A slow outdoor vehicle, 298 kg laden and 2.8 m/s at most, brakes and parks on four equal discs.

1. Hub: a spigot of 44.8 mm, 3.5 mm long, with four M6 threads on a 58 mm circle.
2. Caliper: it reaches in to a radius of 47.6 mm. Its slot is 3.9 mm wide and clears a radius of 72 mm.
3. Torque: 85 N m at each disc, in either direction, also for days while parked.
4. The disc stands in rain and salt, and must not rust fast to its pads.
5. Both faces must run true, as the pads have only 0.4 mm of play in all.
6. Volume: 800 a year.

Parking wet for days rules out plain steel, so I take stainless 420, which also hardens. The spigot and the slot lead to a thickness of 3.5 mm. The diameter is 140 mm, 2 mm short of the slot's bottom all round.

Heat is no concern: a full stop puts about 290 J into each disc of some 0.3 kg, a rise of about 2 K. So a solid sheet disc will do, with no vents.

Six curved slots lighten it between screws and pads. They end at a radius of 47.5 mm, just inside the caliper, so the pads never cross them. The six webs left are 12 mm wide and share about 2 kN at full torque. Small holes in the swept band give water a way out.

The blank is laser cut with grinding stock, hardened to 36 HRC in a press that keeps it flat, then ground on both faces.

CAD program (CadQuery, mm):

```python
"""Brake disc."""

import math
import cadquery as cq

STUD_ANGLE = 25
DISC_D, DISC_T, DISC_BORE, DISC_PCD, DISC_ANGLE = 140, 3.5, 45, 58, STUD_ANGLE + 45
SLOT_R, SLOT_W, SLOT_ANGLE = 43, 9, 32


def polar(radius, angle):
    a = math.radians(angle)
    return (radius * math.cos(a), radius * math.sin(a))


def round_about(count, radius, start=0):
    return [polar(radius, start + 360 * k / count) for k in range(count)]


thickness = DISC_T

disc = (
    cq.Workplane("XY")
    .circle(DISC_D / 2)
    .circle(DISC_BORE / 2)
    .pushPoints(round_about(4, DISC_PCD / 2, DISC_ANGLE))
    .circle(3.3)
    .pushPoints(round_about(12, 57) + round_about(12, 63, 15))
    .circle(2.5)
    .extrude(thickness)
)

# Curved slot with round ends
inner, outer = SLOT_R - SLOT_W / 2, SLOT_R + SLOT_W / 2
end_x, end_y = polar(SLOT_R, SLOT_ANGLE)
tip_x, tip_y = polar(SLOT_W / 2, SLOT_ANGLE + 90)
slot = (
    cq.Workplane("XY")
    .moveTo(outer, 0)
    .threePointArc(polar(outer, SLOT_ANGLE / 2), polar(outer, SLOT_ANGLE))
    .threePointArc((end_x + tip_x, end_y + tip_y), polar(inner, SLOT_ANGLE))
    .threePointArc(polar(inner, SLOT_ANGLE / 2), (inner, 0))
    .threePointArc((SLOT_R, -SLOT_W / 2), (outer, 0))
    .close()
    .extrude(thickness)
)
for k in range(6):
    disc = disc.cut(slot.rotate((0, 0, 0), (0, 0, 1), 60 * k))

result = disc
```
